- Closes the undriven end of a robot vacuum's brush roller, and carries the pin on which that end turns.
- Datum: the end face of the roller's tube, positive outward.
- Tube, of ABS: 18 mm outside, 14.6 mm bore over the last 3 mm.
- Steel pin, 3 × 10 mm, must stand from -2 to 8.
- The bearing block's face is at 4.4; its bush, 4 mm long, starts there.
- The tunnel round the roller leaves a radius of 20 mm.
- Load: a jam at this end puts 0.27 N m on a roller of 19 mm radius, so about 14 N on the pin, in any direction.
- Speed 1,250 rpm. Long hair winds toward the bearing, and must be kept from it.
- Yearly need: 60,000.

Hair is the main enemy here. I give the cap a flange of 27 mm, well over the tube's 18, so that strands creeping along the roller meet a wall. The flange's rim is 4 mm deep and runs 0.4 mm from the bearing block, which makes the way in narrow.

The pin presses 6 mm deep into a 2.96 mm bore, which grips it over 5 to 5.2 mm, as the lead-in at the mouth and the pin's own chamfer take the rest. The load acts at the middle of its length in the bush, about 2.2 mm outside the cap, which gives a peak pressure of 6 to 7 MPa in the plastic. ABS stands that, and it bonds well to the tube.

Toward the tube, a ring of 14.68 mm presses 3 mm into the bore and centres the cap. A post of 7 mm surrounds the pin's inner end. Between rim and pin the flange is hollowed to a thin web, so that no thick section sinks and pulls the bore out of true. Every feature lies along the axis, so a plain two-part injection mould makes it.

CAD program (CadQuery, mm):

```python
"""Idle cap."""

import math
import cadquery as cq

DRAFT = 1
CORE_D = 18


def roller_cap(flange):
    """A plug for the core on z = 0, under a flange that keeps hair from the bearing."""
    plug = CORE_D / 2 - 1.7 + 0.04
    post = 7 / 2
    bore = 2.96 / 2
    return (
        cq.Workplane("XZ")
        .polyline([
            (0, -3), (post - 3 * math.tan(math.radians(DRAFT)), -3), (post, 0),
            (4.6, 0), (4.6, -1), (plug - 1.5, -1), (plug - 1.5, -3), (plug - 0.3, -3), (plug, -2.6), (plug, 0),
            (13.5, 0), (13.4, flange), (12, flange), (11.9, 1.5),
            (3.4, 1.5), (3.3, flange),
            (bore + 0.3, flange), (bore, flange - 0.5), (bore, -2), (0, -2),
        ])
        .close()
        .revolve(360, (0, 0), (0, 1))
    )


cap = roller_cap(4)

result = cap
```
